- Hooks behind a gear or bearing and pulls it off; three per puller, 90,000 a year.
- Datum: the pivot on which it hangs, a 6.7 mm shank between two links 9 mm apart. The links are 15 mm wide and run up and inward to the yoke's pivot, 37.5 mm away.
- On the largest part, 100 mm across, the jaw leans out 23° at its foot. The part's back is then 67 mm below the pivot, and its rim 2 mm further from the tool's axis than the pivot.
- The jaw's upper end then rests on the yoke's lug, about 30 mm above the pivot.
- Shallow parts need a reach roughly 20 mm shorter, and turning the jaw end for end should offer a second, blunter grip.
- Load: 8.9 kN at the toe's tip, while the rim pushes the toe outward with 1.7 kN.
- It may bend when abused but must not snap. Damp and grit.

The shank is bent hardest just above the long hook, with a lever of about 22 mm. There it has narrowed from 17 mm to about 14 mm, and is 7.5 mm thick. With the forging draft, and a 1.5 mm panel sunk in each side, it sees about 900 MPa plus 100 MPa of tension. That calls for 42CrMo4 hardened and tempered to about 40 HRC, which yields at about 1100 MPa, forged flat and parted on the mid-plane.

Both hooks thicken to 10.5 mm. This is more than the links' 9 mm gap, so the upper step starts clear of them. Each step is a 35° ramp with R6 at its foot, to spare the shank.

The long toe's face is milled at 24°, so at a 23° lean it lies flat behind the part. The cutter leaves R3 in the throat.

Two 7 mm holes, 17.5 mm apart in bosses 13 mm across and 9 mm thick, give two reaches. The short hook at the other end gives the blunt grip.

Zinc keeps off rust. Baking afterwards drives out the hydrogen that could make so hard a jaw snap.

CAD program (CadQuery, mm):

```python
"""Jaw."""

from math import radians, tan
import cadquery as cq

EDGE_R = 0.8  # forged edges
HOLE_D = 7
LINK_GAP = 9  # between the links, and so across the jaw's bosses
SHANK_W, SHANK_T, HOOK_T, JAW_DRAFT, STEP_DRAFT = 17, 7.5, 10.5, 5, 30
BACK, BELLY, SOLE, FRONT, HEEL_R = SHANK_W / 2, -SHANK_W / 2, -73.5, -31.5, 10.5
LONG_HOOK = [(FRONT, -57.5, 3), (-20.5, -62.5, 4), (BELLY, -42.5, 55)]  # toe, throat, shank
SHORT_HOOK = [(22.5, 29.5, 3), (13, 33, 4), (BACK, 23, 25)]
JAW_OUTLINE = [(BACK, -43, 70), (-13, SOLE, 14), (FRONT, SOLE, HEEL_R), *LONG_HOOK,
               (BELLY, 21.5, 40), (7.5, 50.5, 9), (27, 37, 2), *SHORT_HOOK]
HOOK_CHEEKS = [(-22, -74, 18.5), (15.5, 44, 16.5)]
RAMP_ANGLE, RAMP_FOOT_R, RAMP_TOP_R = 35, 6, 1  # the step up to each hook is blended, as the shank is bent most there
PANEL_W, PANEL_DEPTH = 9, 1.5
PANEL_OUTLINE = [(PANEL_W / 2, -33, 55), (-4.5, -55, 2.5), (-10, -52.5, 2.5), (-PANEL_W / 2, -35, 55),
                 (-PANEL_W / 2, 14, 20), (-1, 25, 3), (PANEL_W / 2, 24, 3)]
HOLE_PITCH, BOSS_D = 17.5, 13
JAW_HOLES = [(0, 0), (0, -HOLE_PITCH)]
TOE_STOCK, THROAT_GAP, TOE_CUT_L, BLEND_L = 1.5, 0.1, 15, 4  # the toes are milled flat, clear of the shank; their noses stay blunt
THROAT_R = 3  # a full radius where the pull turns into the shank


def rounded_outline(corners):
    """An outline with a radius of its own at each corner."""
    points = [cq.Vector(x, y, 0) for x, y, _ in reversed(corners)]
    face = cq.Face.makeFromWires(cq.Wire.makePolygon(points, close=True))
    for x, y, radius in corners:
        corner = min(face.Vertices(), key=lambda v: (v.Center() - cq.Vector(x, y, 0)).Length)
        face = face.fillet2D(radius, [corner])
    return cq.Workplane(obj=face.outerWire()).toPending()


def toe_cut(hook):
    """Centre line of the cut: in along a toe's bearing face to the throat, then up the shank to blend out."""
    toe, throat, shank = (cq.Vector(x, y, 0) for x, y, _ in hook)
    along, up = (toe - throat).normalized(), (shank - throat).normalized()
    sine = along.cross(up).Length
    turn = throat + along * ((THROAT_R + THROAT_GAP) / sine) + up * ((THROAT_R - TOE_STOCK) / sine)
    return turn + along * TOE_CUT_L, turn, turn + up * BLEND_L


def jaw_half():
    """The jaw from the seam up: a shank that sweeps up to two thick hooks, with draft and a rounded edge."""
    rise = (HOOK_T - SHANK_T) / 2
    outline = rounded_outline(JAW_OUTLINE).extrude(HOOK_T, taper=JAW_DRAFT)
    half = cq.Workplane().box(-2 * SOLE, -3 * SOLE, SHANK_T / 2, centered=(True, True, False))
    for x, y, radius in HOOK_CHEEKS:
        half = half.union(cq.Solid.makeCone(radius + rise / tan(radians(RAMP_ANGLE)), radius, rise,
                                            pnt=cq.Vector(x, y, SHANK_T / 2)))
    half = half.edges("%CIRCLE").edges("<Z").fillet(RAMP_FOOT_R)
    half = half.edges("%CIRCLE").edges(">Z").fillet(RAMP_TOP_R)
    half = half.intersect(outline)
    # the upper rim of the drafted sides
    return (
        half.faces().filter(lambda f: f.BoundingBox().zmin < SHANK_T / 4)
        .edges().filter(lambda e: e.BoundingBox().zmin > SHANK_T / 4)
        .fillet(EDGE_R)
    )


def make_jaw_forging():
    """Thick hooks, a shank with a sunk panel on each side, and two bosses."""
    slope, boss_h = tan(radians(STEP_DRAFT)), (LINK_GAP - SHANK_T) / 2 + PANEL_DEPTH
    panel = (
        rounded_outline(PANEL_OUTLINE)
        .extrude(-PANEL_DEPTH, taper=STEP_DRAFT)
        .translate((0, 0, SHANK_T / 2))
    )
    forging = jaw_half().cut(panel)
    for x, y in JAW_HOLES:
        forging = forging.union(cq.Solid.makeCone(BOSS_D / 2 + slope * boss_h, BOSS_D / 2, boss_h,
                                                  pnt=cq.Vector(x, y, LINK_GAP / 2 - boss_h)))
    return forging.mirror("XY", union=True)


jaw = make_jaw_forging()
for entry, turn, leave in map(toe_cut, (LONG_HOOK, SHORT_HOOK)):
    for end in (entry, leave):
        run = end - turn
        slot = (
            cq.Workplane(cq.Plane(origin=(turn + end) * 0.5, xDir=run, normal=(0, 0, 1)))
            .slot2D(run.Length + 2 * THROAT_R, 2 * THROAT_R)
            .extrude(HOOK_T, both=True)
        )
        jaw = jaw.cut(slot)
jaw = jaw.cut(cq.Workplane().pushPoints(JAW_HOLES).circle(HOLE_D / 2).extrude(HOOK_T, both=True))

result = jaw
```
